A block on the side of a sliding table has to hit an adjustable stop and end the stroke. Build rate: 3,000 a year.

Use these axes: x from the centre of the table's mounting pad, forward positive; y from the table's centre line; z from the base. The pad is a flat at y 18.7, 19 long, from z 18.8 up. It has two M4 threads at x ±4.25, z 24.5, which accept only 4 mm of screw.

The stop is a rubber tip 6.4 mm across, centred on y 27, z 22. At the end of the stroke its face stands at x 9.25, and it pushes back with up to 410 N. The whole tip must land on the block.

The fixed body passes underneath: z 18.4 out to y 19.5, then sloping down to 15.8 at y 23. Stay below z 30 and inside y 34.

A plain block milled from 6061-T6 is enough. It is 18.5 long, which puts its front face at x 9.25 and leaves 0.25 at each end of the pad. It reaches from z 18.8 to 29 and out to y 31, so the whole tip, which spans y 23.8 to 30.2 and z 18.8 to 25.2, lands on metal.

The blow acts 8.3 mm out from the pad: 410 × 8.3 = 3.4 N m, which tries to lift the front end. About the rear edge, the front screw then takes some 230 N, little for an M4.

Counterbores 4.3 deep sink the screw heads and leave 8 mm under them, so that an M4 × 12 enters the table by exactly the 4 mm allowed. A 1.5 mm bevel on the lower inner edge widens the gap over the body's shoulder from 0.4 to about 0.7.

The model, in build123d:

```python
"""Striker. x = 0 is its front face, 9.25 ahead of the pad's centre, and x runs rearward; y starts at the table's centre line, z at the base."""

from build123d import *

CLEAR = {2: 2.2, 3: 3.4, 4: 4.5}  # clearance holes
M4_CBORE_D = 7.4
EDGE = 0.3  # broken edges of the face on the pad
TABLE_W = 39
LEG_H = 18.8
PAD_PITCH = 8.5
PAD_DEEP = 0.8
SCREW_H = 24.5
STRIKER_L, STRIKER_Y, STRIKER_TOP = 18.5, 31, 29
STRIKER_GRIP = 8  # under the sunk screw heads
STRIKER_BEVEL = 1.5  # its lower inner edge keeps off the body's shoulder
SIDES = (-1, 1)
PAD_Y = TABLE_W / 2 - PAD_DEEP


def facing(way, points):
    """Places on a face that looks that way."""
    return Locations(*[Plane(point, z_dir=way).location for point in points])


with BuildPart() as striker:
    with Locations((0, PAD_Y, LEG_H)):
        Box(STRIKER_L, STRIKER_Y - PAD_Y, STRIKER_TOP - LEG_H, align=Align.MIN)
    chamfer(striker.faces().sort_by(Axis.Y)[0].edges(), EDGE)
    with BuildSketch(Plane.YZ):
        with Locations((PAD_Y, LEG_H)):
            RegularPolygon(STRIKER_BEVEL, 4)
    extrude(amount=STRIKER_L, mode=Mode.SUBTRACT)
    with facing((0, 1, 0), [((STRIKER_L + s * PAD_PITCH) / 2, STRIKER_Y, SCREW_H) for s in SIDES]):
        CounterBoreHole(CLEAR[4] / 2, M4_CBORE_D / 2, STRIKER_Y - PAD_Y - STRIKER_GRIP)

result = striker.part
```
